This pin joins a telescope cylinder's rod to the sliding tube of a boom. The tube is 100 mm wide and passes through a plastic guide with only 0.3 mm of play on each side, so nothing may stand proud of it.

Measured from the tube's middle, each wall has a boss with a 35 mm bore from 32 to 45 mm. From there a 45-degree countersink opens to 45 mm diameter at the surface, at 50 mm. The rod's eye is 62 mm wide, with self-lubricating bushes for a 35 mm pin.

The cylinder pushes with 39 kN at stall and pulls with 25. The pin goes in from one side and must come out again for service. Grease and damp are present. We make 20 a year.

Each boss takes half the push, 19.6 kN. From the seat's middle to the middle of half the eye is 23 mm, so the pin bends with 0.45 kN m. At 35 mm diameter that is 107 MPa. The bosses bear 19.6 kN / (13 × 35) = 43 MPa.

An ordinary head would foul the guide, so the head is a 45-degree cone, 44 mm across and 4.8 mm high. It sits in the countersink, 0.2 mm below the surface. The other end has an M6 thread, 15 mm deep, for a matching conical cap and a countersunk screw.

The shank is loose in its bores, so with a smooth head the pin would turn along when the M6 screw is tightened or undone. The head therefore has a slot across its face, 6 mm wide and 3 mm deep, in which a flat bar of 30 × 5 mm holds it.

The shank is 90.2 mm long, 0.2 more than the distance between the countersinks. The cap therefore tightens against the pin and doesn't squeeze the tube.

It is turned from 42CrMo4, induction-hardened, ground to a running fit and hard-chromed, because the eye's bushes work on it.

CAD program (CadQuery, mm):

```python
"""Flush pin. Holds the telescope's rod; head and cap are sunk in the inner boom's bosses.

The pin lies along z with its head below z = 0, which is 45 mm from the tube's middle.
"""

import math
import cadquery as cq

PITCH = {4: 0.7, 5: 0.8, 6: 1, 8: 1.25, 10: 1.5, 12: 1.75, 16: 2, 20: 2.5}
RUNNING = 0.08
LEAD_IN = 0.5
INNER_W = 100
PIN_D = 35
FLUSH_SEAT, FLUSH_T, FLUSH_CONE, FLUSH_PLAY = 45, 4.8, 4.5, 0.2  # countersink's diameter, head's height, height of its cone, shank's extra length
FLUSH_SCREW, FLUSH_THREAD, FLUSH_HOLE = 6, 15, 19
SLOT_W, SLOT_DEEP = 6, 3  # across the head; a flat bar holds the pin here while the screw is turned
FLUSH_SINK = (FLUSH_SEAT - PIN_D) / 2
FLUSH_SPAN = INNER_W - 2 * FLUSH_SINK


def round_piece(*points):
    """A round piece about z, from points (radius, z) of its half section."""
    return cq.Workplane("XZ").polyline(points).close().revolve(360, (0, 0), (0, 1))


def blind_thread(d, thread, depth):
    """Cutter of a tapped hole below z = 0, with its core hole and the drill's point."""
    core = (d - PITCH[d]) / 2
    return round_piece((0, 0), (d / 2, 0), (d / 2, -thread), (core, -thread), (core, -depth), (0, -depth - core * math.tan(math.radians(20))))


r, end = (PIN_D - RUNNING) / 2, FLUSH_SPAN + FLUSH_PLAY
pin = round_piece((0, -FLUSH_T), (r + FLUSH_CONE, -FLUSH_T), (r + FLUSH_CONE, -FLUSH_CONE), (r, 0), (r, end - LEAD_IN), (r - LEAD_IN, end), (0, end))
pin = pin.cut(blind_thread(FLUSH_SCREW, FLUSH_THREAD, FLUSH_HOLE).translate((0, 0, end)))
pin = pin.cut(cq.Workplane("XY", origin=(0, 0, -FLUSH_T)).box(FLUSH_SEAT, SLOT_W, 2 * SLOT_DEEP))

result = pin
```
